- On a sheet folder's folding beam, a hardened rail 3,200 long pushes the sheet up. Eleven M12 x 50 screws under the rail set its height and bow it slightly upward in the middle. This part holds those screws.
- Datum: the bend line, beam hanging at rest. The rail's underside is 75 below it and may be set 2 higher or lower.
- The screws stand 310 apart, 60 in front of the bend line. They come from below, each with a lock nut.
- The part is carried by the beam's plate, whose face is 36 in front. From 80 below the bend line upward that face is milled later, and the cutter needs a free path.
- It must stay behind the rail's front, at 80.5.
- The rail presses down with up to 77 kN over its length.
- Workshop use; 60 machines a year, one in each.

Eleven separate blocks would each need placing and welding. One flat bar along the whole rail is simpler: S355, 40 x 25, sawn to 3,200, bevelled, tapped and then welded to the plate.

Its top lies 80 below the bend line, level with the foot of the face to be milled, so the cutter passes over it. That leaves 5 mm under the rail, enough for the 2 mm that the rail may sink.

A fillet on the bar's top would lie in the cutter's path and be milled off, and the seam below would hold the bar alone, with every fold pulling its root open. So the top edge at the plate has a bevel of 6 x 45° along the whole length, which is filled and dressed flush before milling.

Each screw carries 77 / 11 = 7.0 kN, 24 mm out from the plate. Even if only 60 mm of the bar's length helped, the root would see 7000 × 24 / (60 × 25² / 6) = 27 MPa. The upper weld, 6 deep with its middle 22 above the bar's lower edge, would see 7000 × 24 / (22 × 60 × 6) = 21 MPa. So the thickness is there for the thread: 25 mm is two diameters of M12, which stands repeated setting.

The 40 mm width leaves 10 mm of steel outside each hole and a full seat for the lock nut, and ends 4.5 mm behind the rail's front.

CAD program (CadQuery, mm):

```python
"""Crowning ledge.

x = 0 is its middle, y = 0 the plate's face, 36 in front of the bend line, and z = 0 its top, 80 below the bend line.
"""

import cadquery as cq


def spaced(count, pitch, middle=0):
    return [middle + (k - (count - 1) / 2) * pitch for k in range(count)]


WORK = 3200  # working length
FOLD_Y = (6, 36)
LEDGE = (40, 25)
LEDGE_BEVEL = 6  # weld preparation, along the top edge at the plate; the weld is dressed flush
CROWN_X, CROWN_Y, CROWN_SCREW = spaced(11, 310), 60, (12, 50)  # the rail stands on these; they set its height and crown it, 0.4 in the middle for 4 x 3200

ledge = (
    cq.Workplane("XY", origin=(0, 0, -LEDGE[1]))
    .box(WORK, LEDGE[0], LEDGE[1], centered=(True, False, False))
    .edges(">Z and <Y")
    .chamfer(LEDGE_BEVEL)
    .faces(">Z")
    .workplane(origin=(0, 0, 0))
    .pushPoints([(x, CROWN_Y - FOLD_Y[1]) for x in CROWN_X])
    .hole(CROWN_SCREW[0])
)

result = ledge
```
